The nose of a hand-held pipette filler: it grips and seals the pipette. Depths run from the end where the pipette enters.
- Pipettes: mouth ends from 4.8 to 8.0 mm, pushed in along the axis with 25 N at most, pulled out with a slight twist. None may slide through.
- Clamping nut: a 13.7 mm hole from 8 to 10 mm depth, then a shoulder. Its thread crests leave 15.6 mm clear.
- Pump's neck: flat end face at 12.5 mm depth, 12.4 to 15.8 mm across; its bore starts at 12.4 mm and widens slightly. Nut and neck must clamp this part airtight.
- The piston comes down to 35 mm depth.
- 3 kPa of suction, ethanol, steam at 121 °C.
- 100,000 a year; it comes out for cleaning.

One soft cone has to cover the whole range, so the bore runs from 9.3 to 4.3 mm over 22 mm. An 8.0 mm end touches at 5.7 mm depth. A 4.8 mm end touches only at 19.8 mm, which leaves 2 mm of grip. I add a 5 mm throat, which makes it 7 mm, and then a lip with a 3 mm bore that no pipette passes.

The nut and neck leave 2.5 mm between their faces. A ring 3 mm thick is squeezed 17% there and seals; at 15.3 mm across it slips past the thread.

The nose is 13.3 mm across, free in the nut's hole. The tail tapers from 11 to 9 mm, so the rubber has room to swell round a pipette. Six thin ribs, 12.8 mm across, centre it in the neck.

Silicone suits the steam. It is pressed over a single tapered core, so the bore has no seam to leak along.

The model, in FreeCAD:

```python
"""Chuck."""

import FreeCAD as App
import Part
from FreeCAD import Vector

nose_d, nose_len = 13.3, 8
grip_from, grip_to, grip_len = 9.3, 4.3, 22
throat_len, stop_bore, stop_len = 5, 3, 2  # a throat grips thin pipettes, and a lip stops them
ring_d = 15.3
ring_t = 3
tail_from, tail_to, tail_ribs, tail_rib_t, tail_rib_len, tail_rib_d = 11, 9, 6, 1, 8, 12.8
chuck_len = grip_len + throat_len + stop_len
shoulder_t = 2

ring_z = nose_len + shoulder_t
tail_z, stop_z = ring_z + ring_t, chuck_len - stop_len


def polygon_face(points, y=0):
    """Face through (x, z) points, parallel to the XZ plane."""
    corners = [Vector(x, y, z) for x, z in points]
    return Part.Face(Part.makePolygon(corners + corners[:1]))


def fillet_rim(shape, rim_r, fillet_r):
    """Round the circular edge of radius rim_r at z = 0."""
    edges = [e for e in shape.Edges
             if isinstance(e.Curve, Part.Circle)
             and abs(e.CenterOfMass.z) < 1e-4 and abs(e.Curve.Radius - rim_r) < 1e-4]
    return shape.makeFillet(fillet_r, edges)


# Nose, ring and tail, each with room to swell round a pipette in collar and neck
section = polygon_face([
    (grip_from / 2, 0), (nose_d / 2 - 0.2, 0), (nose_d / 2, nose_len), (nose_d / 2 - 0.1, ring_z), (ring_d / 2, ring_z), (ring_d / 2, tail_z),
    (tail_from / 2, tail_z), (tail_to / 2, chuck_len), (stop_bore / 2, chuck_len), (stop_bore / 2, stop_z), (grip_to / 2, stop_z),
    (grip_to / 2, grip_len)])
chuck = section.revolve(Vector(0, 0, 0), Vector(0, 0, 1), 360)
chuck = fillet_rim(chuck, nose_d / 2 - 0.2, 0.9)
chuck = fillet_rim(chuck, grip_from / 2, 0.3)

# Ribs that centre and steady the tail
rib = polygon_face([
    (tail_to / 2, tail_z), (tail_rib_d / 2, tail_z), (tail_rib_d / 2, tail_z + tail_rib_len), (tail_to / 2, tail_z + tail_rib_len + 3)],
    y=-tail_rib_t / 2).extrude(Vector(0, tail_rib_t, 0))
ribs = [rib.rotated(Vector(0, 0, 0), Vector(0, 0, 1), i * 360 / tail_ribs) for i in range(tail_ribs)]

result = chuck.multiFuse(ribs).removeSplitter()
Part.show(result)
```
